- Carries a robot joint's output torque from its hub to the next link's collar.
- Datum: end face of the output bearing's inner ring (40 mm bore); z points out of the joint.
- Steel hub inside the ring, face at z = -2: eight M4 threads on a 31 mm circle, four 3 mm m6 dowels on a 33.6 mm circle, each midway between two threads, held to a position of 0.012 mm and standing out 6 mm. The hub must clamp the ring against this part.
- Shaft seal for 45 mm, from z = 1 to 5. The fixed housing ends at z = 5.
- Collar of the next link, from z = 5.5 to a shoulder at z = 17: bore 78 mm, narrowing by a cone to 76.5 mm from z = 13. Twelve radial M3 screws at z = 9.5, reaching about 4.7 mm in. A 2 mm spring pin sets the angle: it stands 3 mm out of the shoulder, 34.75 mm from the axis, in line with a dowel and midway between two radial screws. The joint needs an O-ring.
- A 12 mm cable tube ends at z = 12.2.
- 129 N m in a brake stop. 1,800 a year.

The dowels set the material. At 129 N m each pushes with 129 / 0.0168 / 4 = 1.9 kN on about 5.75 mm of hole, or 110 MPa, again and again. I turn the flange from 7075-T6 bar and drill it on the mill.

A web 7.5 mm thick spans the collar. The radial threads run into its edge, so they end blind in solid metal and can't leak past the O-ring. The O-ring sits beyond them on a slimmer nose, 76.42 mm across, which passes the collar's screw holes without cutting it. The pilot behind is 77.92 mm, 0.04 mm off the collar on the radius. A 2.5 mm hole in the nose's end takes the collar's pin.

On the joint's side a 45 mm journal runs in the seal, hard-anodised and polished, because the lip would groove bare aluminium. Its end presses on the bearing's ring, and the pilot inside the ring stops 0.25 mm short of the hub, so the M4 screws clamp the ring. Their heads are sunk in the web. The dowel holes are reamed to 3.035 mm, after anodising, and held to a position of 0.012 mm. A dowel can measure 3.008 mm, and hub and flange can each be 0.006 mm out, which takes 0.012 mm of diameter each, so the holes need 3.008 + 0.012 + 0.012 = 3.032 mm to slide on. At 3.01 mm they could be 0.022 mm too tight. With this play the dowels won't all bear at once, but even two alone would press 220 MPa, under half the yield of 7075-T6.

CAD program (CadQuery, mm):

```python
"""Large output flange. z = 0 is where the joint's two axes cross, and z points into the joint: the brief's z is -54 - z."""

import math
import cadquery as cq

PITCH = {2: 0.4, 2.5: 0.45, 3: 0.5, 4: 0.7, 6: 1, 10: 0.75, 16: 1.5}
CLEARANCE = {2: 2.4, 2.5: 2.7, 3: 3.4, 4: 4.5, 6: 6.6}
COUNTERBORE = {2.5: 5, 3: 6, 4: 7.5, 6: 10.5}
RUN_OUT = 2  # pitches of drilled hole under a blind thread
SEAM = 9  # band and turning gap
COLLAR = 8.5
COLLAR_WALL = 3.5
BAND_T = 1.5
SPIGOT_IN = 3  # the spigot ends this far behind the collar's root
SPIGOT_WALL = 6
COLLAR_SCREW_Z = 4.5
COLLAR_THREAD = 5.5
GROOVE_Z = -1.5
GROOVE_W = 2
GROOVE_DEPTH = 1.15
NOSE_STEP = 0.75
NOSE_Z = 2
KEY_PIN_L = 6
KEY_PIN_IN = 3.5
KEY_HOLE = 2.5
PLAY = 0.015
SLIDE = 0.04
DOWEL_SLIDE = 0.035  # the flange's dowel holes are so much over size, after anodising, to slide on the dowel: 0.008 for an m6 dowel, 0.024 for the positions in hub and flange
LIP = 5
FLANGE_WEB = 7.5
FLANGE_PILOT = 2
NIP = 0.25  # the roller bearing's rings, up to 0.12 narrow, stand proud of their seats, so that the screws clamp them

# The large joint
r = 44  # barrel at the band, and neck
out = 59  # origin to the output end
collar_screws = 12
flange_screws = (4, 20, 8, 15.5)  # thread, length, count, radius
hub_dowels = (3, 12, 4, 16.8)  # diameter, length, count, radius
seal = (45, 55)  # bore, outside
roller = (40, 65)
steady = (12, 18)

collar = r - BAND_T
spigot = collar - COLLAR_WALL
nose = spigot - NOSE_STEP
throat = nose - SPIGOT_WALL
z_coupling = -out - SEAM
z_web = z_coupling + COLLAR - FLANGE_WEB
z_roller = LIP - out
tube_end_r = steady[0] / 2


def corners(profile):
    """The corners of a turned profile; a third number chamfers that corner."""
    points = []
    for k, (r, z, *edge) in enumerate(profile):
        for other in (profile[k - 1], profile[(k + 1) % len(profile)]) if edge else ():
            share = edge[0] / math.dist((r, z), other[:2])
            points.append((r + (other[0] - r) * share, z + (other[1] - z) * share))
        if not edge:
            points.append((r, z))
    return points


def turned(profile):
    return cq.Workplane("XZ").polyline(corners(profile)).close().revolve(360, (0, 0), (0, 1))


def rectangle(r0, r1, z0, z1):
    return [(r0, z0), (r1, z0), (r1, z1), (r0, z1)]


def drill_circle(radius, start, count, z, d, depth):
    """Like holes along z on one circle. They start at z and go up, or down if the depth is negative."""
    return cq.Workplane("XY", origin=(0, 0, z)).polarArray(radius, start, 360, count).circle(d / 2).extrude(depth)


end, face, bore = z_coupling - SPIGOT_IN, z_coupling + COLLAR, tube_end_r + 0.25
pilot, top = roller[0] / 2 - PLAY, z_roller + FLANGE_PILOT - NIP

flange = turned([
    (throat, end, 0.5),
    # From the nose's end to the start of the pilot
    (nose - SLIDE, end, 0.5), (nose - SLIDE, z_coupling + NOSE_Z), (spigot - SLIDE, z_coupling + NOSE_Z, 0.3),
    (spigot - SLIDE, face, 0.3), (seal[0] / 2, face), (seal[0] / 2, z_roller, 0.6),
    (pilot, z_roller), (pilot, top, 0.4), (bore, top, 0.4), (bore, z_web, 0.4), (throat, z_web),
])

# O-ring groove
groove_z = z_coupling + GROOVE_Z
flange = flange.cut(turned(rectangle(nose - GROOVE_DEPTH, nose + 1, groove_z, groove_z + GROOVE_W)))

# collar screws
screw_plane = cq.Workplane("YZ", origin=(spigot, 0, z_coupling + COLLAR_SCREW_Z))
collar_screw = screw_plane.circle(3 / 2).extrude(-COLLAR_THREAD).union(
    screw_plane.circle((3 - PITCH[3]) / 2).extrude(-(COLLAR_THREAD + RUN_OUT * PITCH[3]))
)
for k in range(collar_screws):
    flange = flange.cut(collar_screw.rotate((0, 0, 0), (0, 0, 1), (180 + 360 * k) / collar_screws))

# key pin
flange = flange.cut(
    cq.Workplane("XY", origin=(0, nose - KEY_PIN_IN, end)).circle(KEY_HOLE / 2).extrude(KEY_PIN_L / 2 + 0.5)
)

# hub screws
m, _, count, screw_r = flange_screws
flange = flange.cut(drill_circle(screw_r, 180 / count, count, z_web, CLEARANCE[m], z_roller + FLANGE_PILOT - z_web))
flange = flange.cut(drill_circle(screw_r, 180 / count, count, z_web, COUNTERBORE[m], m + 0.2))

# The dowels alone carry a brake stop: 129 N m at 270 MPa of shear if all four bear, 540 if only two do.
d, length, count, dowel_r = hub_dowels
flange = flange.cut(drill_circle(dowel_r, 0, count, top, d + DOWEL_SLIDE, -(length / 2 + 1)))

result = flange
```
